A forward-looking depth camera in the nose of a driverless forklift needs a housing that holds it, frames its view and fills the gap in the nose cover; the camera's mounting face is 280 mm ahead of the drive axle and 78 mm above the floor, with two 2.9 mm self-tapping screws 56 mm apart, and its outer lenses, 11 mm either side of the middle and 1.5 mm proud of that face, each need a view 90° wide and 60° high. The housing stands on a plate 52 mm up, with M4 threads 42 mm either side and 270 mm ahead, and fits a cover opening 104 mm wide and 105 mm high at the top, whose outer face is 303 mm ahead. A safety edge further forward takes all knocks; the truck works indoors, and 200 housings are needed a year.

The view needs a funnel, and the funnel, foot and frame come most easily in one piece. At 200 a year a mould is not worth its cost, so the housing is printed in PA12 powder, which needs no supports inside the funnel.

In front of the lenses lies a straight throat, 44 by 20 mm and 10 mm deep; from there the funnel widens to 92 by 42 mm at the front. From an outer lens's centre that leaves about 52° to the near side and 39° up and down, more than the 45° and 30° needed.

The body is 102 mm wide and ends at 104 mm height, 1 mm inside the cover's opening, and stands 4 mm out of it. Walls at the mouth are 5 mm. A 4 mm foot behind takes the M4 screws, and 2.3 mm holes take the self-tapping ones.

CAD program (CadQuery, mm):

```python
"""Camera housing."""

import cadquery as cq

SIDES = (-1, 1)
CLEAR = {3: 3.4, 4: 4.5, 5: 5.5, 6: 6.6, 8: 9, 10: 11, 12: 13.5}
NOSE_Y = -303
CLEARANCE, BASE, BUMPER_PLATE = 20, 20, 12
BASE_TOP = CLEARANCE + BASE
HOUSING_HALF, HOUSING_TOP, HOUSING_BACK, NOSE_CAMERA_Z, NOSE_CAMERA_PITCH = 51, 104, -280, 78, 56
HOUSING_SCREWS = [(s * 42, -270) for s in SIDES]


def oblong(width, height, radius):
    return cq.Sketch().rect(width, height).vertices().fillet(radius)


def front_plane(y):
    """Sketches in x and z, facing -y, centred on the camera."""
    return cq.Workplane("XZ", origin=(0, y, NOSE_CAMERA_Z))


floor, front = BASE_TOP + BUMPER_PLATE, NOSE_Y - 4

housing = (
    cq.Workplane("XY", origin=(-HOUSING_HALF, front, floor))
    .box(2 * HOUSING_HALF, HOUSING_BACK - front, HOUSING_TOP - floor, centered=False)
    .edges("|Y and >Z")
    .fillet(4)
)
flange = cq.Workplane("XY", origin=(-HOUSING_HALF, HOUSING_BACK, floor)).box(
    2 * HOUSING_HALF, -262 - HOUSING_BACK, 4, centered=False
)
housing = housing.union(flange)

# The camera's pocket, and the view that widens from it to the front
view = (
    front_plane(HOUSING_BACK - 10)
    .placeSketch(
        oblong(44, 20, 2),
        oblong(92, 42, 2).moved(cq.Location(cq.Vector(0, 0, HOUSING_BACK - 10 - front))),
    )
    .loft()
)
pocket = front_plane(HOUSING_BACK).placeSketch(oblong(44, 20, 2)).extrude(10)
housing = housing.cut(view).cut(pocket)

camera_holes = (
    front_plane(HOUSING_BACK)
    .pushPoints([(s * NOSE_CAMERA_PITCH / 2, 0) for s in SIDES])
    .circle(2.3 / 2)
    .extrude(9)
)
screw_holes = (
    cq.Workplane("XY", origin=(0, 0, floor))
    .pushPoints(HOUSING_SCREWS)
    .circle(CLEAR[4] / 2)
    .extrude(4)
)
housing = housing.cut(camera_holes).cut(screw_holes)

result = housing
```
